Design the shaft that joins a steering wheel to the first universal joint. Distances run up the shaft from that joint's centre.

- **Joint yoke:** 18 mm serrated bore, 34 teeth, module 0.5, usable from 30 to 60 mm. An M8 cross bolt at 47 mm has its axis 11 mm off the shaft's, and must stop a loose yoke from sliding off.
- **Bushes:** 20 mm bore, at 79 to 90 and 210 to 222 mm.
- **Thrust:** a washer stack with 20 mm bores fills 75 to 78.9 mm below the lower bush. A 2 mm washer lies above the upper one, held by a standard 20 mm circlip.
- **Wheel hub:** 1:10 taper, 20 mm at its large end at 226.6 mm, then the same serration up to 266.6 mm, and an M12 × 1.25 nut.

It carries 150 N m, and 400 N at the rim, 162 mm off the axis. Yearly need: 20,000.

The cross bolt reaches within 7 mm of the axis, so the shaft needs a waist there. At 13.4 mm across it clears the bolt by 0.3 mm and is the weakest section: 150 N m gives 317 MPa of shear, 550 MPa equivalent. That calls for 42CrMo4, quenched and tempered, then zinc plated.

The waist has round corners and lets the yoke slide 1.5 mm each way for setting, but no farther.

The shaft is turned from bar. Only the shoulder, 22 mm across and ending at 75 mm, is larger than 20 mm, so bushes, washers and circlip all pass over the upper end. The journal is ground to 19.96 mm.

Both serrations are hobbed. Necks of 15.6 mm, just under the tooth roots, let the hob run out. The taper's small end is 18.3 mm, so the hub slides over the 18 mm teeth before it seats. Lead-ins on the teeth and a relief behind the M12 thread ease assembly.

CAD program (CadQuery, mm):

```python
"""Steering shaft."""

import cadquery as cq
from math import cos, pi, radians, sin, tan

MODULE, TEETH, FLANK = 0.5, 34, 25
SPLINE_D = 18
NECK_D = 15.6
SPLINE_LEAD = 2
SHAFT_D, SHAFT_PLAY, SHAFT_START = 20, 0.04, 30
SHOULDER_D, SHOULDER_X, SHOULDER_L, SHOULDER_CONE = 22, 66, 9, 2
HOB_ROOM, NECK_R, WAIST_L, WAIST_D = 6, 2.5, 5, 13.4  # the waist lets the pinch bolt, and the yoke, slide 1.5 each way
TAPER = 1 / 10
TAPER_L = 17
WHEEL_THREAD = 12
WHEEL_STUD = 18.5
RELIEF_W = 2.5
WASHER_T = 2
SHIM_T = 1
WAVE_H = 0.9
CLIP_T, CLIP_GROOVE, CLIP_SLOT, CLIP_EDGE = 1.2, 19, 1.3, 1.5  # DIN 471
BUSH_T = 1.5
TUBE_L = 108
COLLAR_L = 19
SOCKET = 3
THRUST = BUSH_T + WASHER_T
WAVE_X = SHOULDER_X + SHOULDER_L + SHIM_T
LOWER_X = WAVE_X + WAVE_H + THRUST
TUBE_X = LOWER_X + COLLAR_L - SOCKET
UPPER_X = TUBE_X + TUBE_L - SOCKET + COLLAR_L
CLIP_X = UPPER_X + THRUST
HUB_X = CLIP_X + CLIP_T + CLIP_EDGE
SLEEVE_BOLT_X = 47
HUB_L = 40
SPLINE_END = HUB_X + HUB_L - 1.5
SHAFT_END = SPLINE_END + WHEEL_STUD


def serration():
    """The outline of the shaft's teeth."""
    pitch_r = MODULE * TEETH / 2
    low, high = pitch_r - 1.25 * MODULE, SPLINE_D / 2
    half = lambda r: (pi * MODULE / 4 - (r - pitch_r) * tan(radians(FLANK))) / pitch_r
    flanks = [(low, -half(low)), (high, -half(high)), (high, half(high)), (low, half(low))]
    return [(r * cos(a + 2 * pi * k / TEETH), r * sin(a + 2 * pi * k / TEETH)) for k in range(TEETH) for r, a in flanks]


def turned(profile):
    """A solid of revolution about z through points (radius, z)."""
    return cq.Workplane("XZ").polyline(profile).close().revolve(360, (0, 0, 0), (0, 1, 0))


TAPER_X, TAPER_END = HUB_X + SHAFT_PLAY / TAPER, HUB_X + TAPER_L
NECKS = [(WAIST_D, SLEEVE_BOLT_X - WAIST_L / 2, SLEEVE_BOLT_X + WAIST_L / 2), (NECK_D, SHOULDER_X - NECK_R - HOB_ROOM, SHOULDER_X - NECK_R),
         (NECK_D, TAPER_END + NECK_R, TAPER_END + NECK_R + HOB_ROOM)]
SERRATED = [(SHAFT_START, NECKS[1][1]), (NECKS[2][2], SPLINE_END)]

journal, tip, neck, d = (SHAFT_D - SHAFT_PLAY) / 2, SPLINE_D / 2, NECK_D / 2, WHEEL_THREAD / 2
root, clip = d - 0.8, CLIP_X + CLIP_T
part = turned([(0, SHAFT_START), (neck, SHAFT_START), (tip, SHAFT_START + SPLINE_LEAD), (tip, SHOULDER_X), (SHOULDER_D / 2, SHOULDER_X + SHOULDER_CONE),
               (SHOULDER_D / 2, SHOULDER_X + SHOULDER_L), (journal, SHOULDER_X + SHOULDER_L),
               (journal, clip - CLIP_SLOT), (CLIP_GROOVE / 2, clip - CLIP_SLOT), (CLIP_GROOVE / 2, clip), (journal, clip),
               (journal, TAPER_X), (tip, HUB_X + (SHAFT_D - SPLINE_D) / TAPER), (tip, SPLINE_END - SPLINE_LEAD), (neck, SPLINE_END),
               (root, SPLINE_END), (root, SPLINE_END + RELIEF_W), (d, SPLINE_END + RELIEF_W), (d, SHAFT_END - 1), (d - 1, SHAFT_END), (0, SHAFT_END)])
for size, start, end in NECKS:
    groove = (
        cq.Workplane("XZ")
        .moveTo(size / 2 + NECK_R, (start + end) / 2)
        .slot2D(end - start + 2 * NECK_R, 2 * NECK_R, 90)
        .revolve(360, (0, 0, 0), (0, 1, 0))
    )
    part = part.cut(groove)
for start, end in SERRATED:
    gaps = (
        cq.Workplane("XY", origin=(0, 0, start))
        .circle(SHAFT_D / 2)
        .polyline(serration())
        .close()
        .extrude(end - start)
    )
    part = part.cut(gaps)

result = part
```
